- Keeps dust out of a pocket in a robot's cast frame that holds a small circuit board and push buttons.
- Datum: the pocket's centre. Its mouth is 204 × 56 mm with 12 mm corners.
- The milled face around it is about 278 × 90 mm.
- A flat steel cover, 4 thick and 272 × 88 mm, presses on it.
- Ten M5 screws pass through: five along each long side, at 0, ±61 and ±122, and 36 above and below the centre.
- The gap left when the screws are tight is 1.25 mm.
- Opened now and then for service. Oil mist. 400 a year.

Both faces are flat, so a flat frame of sheet rubber seals them. Nitrile rubber stands the oil mist. A sheet of 1.5 mm squeezed to 1.25 gives up 17%, enough to follow a milled face and a thin cover between screws at most 72 mm apart.

The outside matches the cover, 272 × 88 mm with 12 mm corners, so nothing shows or catches. The opening matches the pocket's mouth, which leaves the board room and gives the rubber the most width.

That width is tightest along the long sides: 16 mm. The screw rows run down its middle, and each 5.5 mm hole keeps about 5 mm of rubber on either side. The short ends are 34 mm wide.

At this number the piece is cut by laser, without a die. It stays one closed ring, with no joint to leak.

The part in FreeCAD (millimetres):

```python
"""Panel gasket."""

import FreeCAD as App
import Part
from FreeCAD import Vector


ORIGIN = (0, 0)
CLEAR = {3: 3.4, 4: 4.5, 5: 5.5, 6: 6.6, 8: 9, 10: 11, 12: 13.5, 16: 17.5, 20: 22, 24: 26}


def rim_screws(size, spans, centre=ORIGIN):
    """Screws round a gasketed cover, in so many even spans each way that the gasket stays squeezed between them."""
    us, vs = ([length * (k / count - 0.5) for k in range(count + 1)] for length, count in zip(size, spans))
    return [(centre[0] + u, centre[1] + v) for u in us for v in vs if u in (us[0], us[-1]) or v in (vs[0], vs[-1])]


PANEL_SIZE = (272, 88)
PANEL_POCKET = (204, 56)
PANEL_SCREWS = rim_screws((244, 72), (4, 1))
GASKET_T = 1.5


def centred(size, radius, thickness):
    box = Part.makeBox(size[0], size[1], thickness, Vector(-size[0] / 2, -size[1] / 2, 0))
    corners = [e for e in box.Edges if e.BoundBox.ZLength > thickness / 2]
    return box.makeFillet(radius, corners)


blank = centred(PANEL_SIZE, 12, GASKET_T)
pocket = centred(PANEL_POCKET, 12, GASKET_T)
holes = [Part.makeCylinder(CLEAR[5] / 2, GASKET_T, Vector(u, v, 0)) for u, v in PANEL_SCREWS]

result = blank.cut([pocket] + holes)
Part.show(result)
```
